What holds a track wheel's bearings on its axle? That is this part: eight a machine, 2,400 a year.

All positions are from the wheel's middle. Two sealed 6005 bearings (25 x 47 x 12) sit in the hub, from 43 to 55 mm on each side. Frame cheeks stand at 63 mm. A loose ring 8 mm long with a 25.1 mm bore fills the space between each bearing and its cheek. An M20 bolt, or at the front a 20 mm axle with a screw in each end, runs through everything and draws the cheeks together, which must lock the inner rings without loading the balls sideways. On most wheels the bolt's thread reaches under one bearing.

Between the bearings the hub's bore is 40 mm. The wheel carries up to 4.4 kN. Mud and water surround it.

The bolt's thread is no seat for a bearing, so the sleeve carries both on turned seats of 24.98 mm. Between them it is 30 mm thick, which gives each inner ring a shoulder 2.5 mm high and stays 5 mm clear of the hub.

The shoulders are 86 mm apart, the same as the bearings' seats in the hub. The usual ±0.3 mm on each part is too loose for that: the sleeve could be 0.6 mm the shorter, and the bolt would then push the inner rings inward against the balls. So the sleeve's 86 mm is turned to +0.1/0, and the hub's designer is asked to hold the seats' 86 mm to 0/-0.1. That leaves the sleeve 0 to 0.2 mm the longer, never the shorter. The first bearing is pressed home in the hub, and the second is pressed in by both its rings until it meets the sleeve. Its outer ring may stop up to 0.2 mm short of its seat, and its press fit holds it there. Then, when the bolt is tightened, the force runs from the cheek through the loose ring and the inner ring into the shoulder, and the balls see none of it.

The sleeve is 125 mm long, so each end stops 0.5 mm short of its cheek. If it touched first, the inner rings would stay loose. The seats still reach under the loose rings and centre them.

It is turned from S235 bar and drilled 20.5 mm for the bolt.

The part in OpenSCAD (millimetres):

```openscad
// Wheel sleeve. Both bearings sit on its turned seats, so that neither rests on the bolt's thread.

$fn = 96;

CLEAR = 20.5;  // clearance hole
LEAD = 0.5;  // lead-in chamfer
WHEEL_BEARING = [25, 47, 12];  // 6005
SLEEVE_D = 32;
WHEEL_HUB_L = 110;
BEAM_T = 4;
BEAM_W = 134;
END_PLAY = 0.5;

// Between the shoulders: 86 +0.1/0, against 86 0/-0.1 between the hub's seats, so that the sleeve is never the shorter
WHEEL_SLEEVE_L = WHEEL_HUB_L - 2 * WHEEL_BEARING[2];
WHEEL_SPACER_L = (BEAM_W - WHEEL_HUB_L) / 2 - BEAM_T;

seat = WHEEL_BEARING[0] - 0.02;
shoulder = WHEEL_SLEEVE_L / 2;
end = WHEEL_HUB_L / 2 + WHEEL_SPACER_L - END_PLAY;

// The half section of the tube, from (radius, z) points, with its outer corners chamfered.
module half_section() {
    bore_r = CLEAR / 2;
    seat_r = seat / 2;
    body_r = (SLEEVE_D - 2) / 2;
    polygon([
        [bore_r + LEAD, -end],
        [seat_r - LEAD, -end],
        [seat_r, -end + LEAD],
        [seat_r, -shoulder],
        [body_r - LEAD, -shoulder],
        [body_r, -shoulder + LEAD],
        [body_r, shoulder - LEAD],
        [body_r - LEAD, shoulder],
        [seat_r, shoulder],
        [seat_r, end - LEAD],
        [seat_r - LEAD, end],
        [bore_r + LEAD, end],
        [bore_r, end - LEAD],
        [bore_r, -end + LEAD],
    ]);
}

module tube() {
    rotate_extrude() half_section();
}

tube();
```
